- Cross wall of a 1,000 kg driverless forklift, between drive bay (rear) and battery bay (front). It ties the welded body together.
- Weight here helps against tipping: 120 kg or more is wanted.
- Datum: truck centre line, floor, rear face of the wall.
- Body sides: inner faces at ±392. Leg channels pass below, outside ±330, tops at 191. The battery floor's underside is at 180.
- Lid underside at 782, with M6 screws at ±250, 20 ahead of the rear face.
- Side hatches: M5 screws from each side at heights 215 and 535, 32 ahead of the rear face.
- On the rear face: cover stays, M6 at ±125, heights 725 and 750; a junction box, M5 at ±107, height 690.
- Cables up to 13 mm cross between 175 and 355 on both sides, at heights from 645 to 727. Valve leads cross in the middle, above 742.
- Dry, indoors. 150 a year.

The wall must join everything around it and be heavy, so one thick plate does both jobs. At 40 mm in S355 it weighs about 134 kg; half that thickness would miss the 120 kg. Flame cutting suits this thickness and needs no tooling.

The outline fills the body from side to side and steps up from 180 to 191 at ±330 to sit over the leg channels. Two windows of 180 x 105 mm, with 20 mm corners, pass the cables. A notch 200 mm wide and 40 deep in the top edge lets the valve leads over. Left sharp, the edges of windows and notch would chafe the cables, among them the battery's lead ahead of its main fuse. So they are ground to a radius of 3 mm on both faces before the wall is welded in.

The thickness also takes every thread directly: M5 in the side edges for the hatches, M6 in the top edge for the lid, and blind M5 and M6 in the rear face. No nuts or welded bosses are needed. The windows stop 42 mm below the top edge, which leaves solid metal under the lid's screws.

The part in build123d (millimetres):

```python
"""Bulkhead. Between drive bay and battery bay."""

import math
from build123d import *

AHEAD = (0, 1, 0)
DOWN = (0, 0, -1)
SIDES = (1, -1)
ON_BASE = (Align.CENTER, Align.CENTER, Align.MIN)
PITCH = {3: 0.5, 4: 0.7, 5: 0.8, 6: 1, 8: 1.25, 10: 1.5, 12: 1.75, 16: 2}
HULL_T = 8
HULL_HALF = 400
INSIDE = HULL_HALF - HULL_T
FRONT = 625
BODY_TOP = 784
HATCH_SCREWS = [(y, z) for y in (407, 615) for z in (215, 535)]
CLEARANCE, FRAME_Z = 70, 180  # undersides of the leg channels and of this wall
BULKHEAD_Y = 375
BULKHEAD_T = 40
WALL_T = 20
BAY_REAR = BULKHEAD_Y + BULKHEAD_T
LID_T = 2
LID_SCREWS = [(s * 250, y) for y in (BULKHEAD_Y + BULKHEAD_T / 2, FRONT - WALL_T / 2) for s in SIDES]
COVER_SCREWS = [(s * 125, 225) for s in SIDES]  # only the first number, across the truck, is used here
STAY_SCREWS = (725, 750)
ROLLER_D = 78
REACH_ROLLER_D = 88
TRACK_PLAY = 1
RAIL_T = 16
REACH_RAIL_H = 46
RAIL_W, REACH_RAIL_W = (d + TRACK_PLAY + 2 * RAIL_T for d in (ROLLER_D, REACH_ROLLER_D))
LEG_BACK = 376
RAIL_TIP = LEG_BACK - REACH_RAIL_H
RAIL_TOP = CLEARANCE + REACH_RAIL_W
BODY_JUNCTION = (200, 70, 36, 5, (0, 690, 0))
UNIT_EAR = 14


def symmetric(half):
    """An outline from its right half."""
    return [*half, *((-x, y) for x, y in reversed(half) if x)]


def around(radius, count, start=0, centre=(0, 0)):
    turns = [math.radians(start + 360 * k / count) for k in range(count)]
    return [(centre[0] + radius * math.cos(a), centre[1] + radius * math.sin(a)) for a in turns]


def outline(points, mode=Mode.ADD):
    Polygon(*points, align=None, mode=mode)


def patch(u0, u1, v0, v1, radius=0, mode=Mode.ADD):
    with Locations(((u0 + u1) / 2, (v0 + v1) / 2)):
        if radius:
            RectangleRounded(u1 - u0, v1 - v0, radius, mode=mode)
        else:
            Rectangle(u1 - u0, v1 - v0, mode=mode)


def rounds(points, along, d, length, mode=Mode.ADD):
    with Locations(*[Plane(p, z_dir=along) for p in points]):
        Cylinder(d / 2, length, align=ON_BASE, mode=mode)


def drilled(points, along, d, depth):
    rounds(points, along, d, depth, Mode.SUBTRACT)


def tapped(points, along, d, depth):
    """Blind threads, with the tap drill three pitches deeper."""
    drilled(points, along, round(d - PITCH[d], 1), depth + 3 * PITCH[d])
    drilled(points, along, d, depth)


def unit_holes(length, place):
    """The two fixing holes of a cased unit."""
    return around(length / 2 + UNIT_EAR / 2, 2, place[2], place[:2])


def hatch_threads(y0, y1):
    for s in SIDES:
        tapped([(s * INSIDE, y - y0, z) for y, z in HATCH_SCREWS if y0 < y < y1], (-s, 0, 0), 5, 14)
    tapped([(x, y - y0, BODY_TOP - LID_T) for x, y in LID_SCREWS if y0 < y < y1], DOWN, 6, 12)


def cross_wall():
    """A wall across the body, notched over the leg channels."""
    outline(symmetric([(RAIL_TIP, FRAME_Z), (RAIL_TIP, RAIL_TOP), (INSIDE, RAIL_TOP), (INSIDE, BODY_TOP - LID_T)]))


with BuildPart() as part:
    with BuildSketch(Plane.XZ):
        cross_wall()
        for s in SIDES:  # cable windows
            patch(s * 265 - 90, s * 265 + 90, 635, 740, 20, Mode.SUBTRACT)
        patch(-100, 100, 742, BODY_TOP + 20, 10, Mode.SUBTRACT)  # for the valves' leads
    extrude(amount=-BULKHEAD_T)
    for k in (0, -1):  # windows and notch are rounded on both faces, so that they don't chafe the cables
        fillet(part.edges().group_by(Axis.Y)[k].filter_by_position(Axis.Z, 630, 780), 3)
    hatch_threads(BULKHEAD_Y, BAY_REAR)
    tapped([(x, 0, z) for x, _ in COVER_SCREWS for z in STAY_SCREWS], AHEAD, 6, 12)
    tapped([(x, 0, z) for x, z in unit_holes(BODY_JUNCTION[0], BODY_JUNCTION[4])], AHEAD, 5, 10)

result = part.part
```
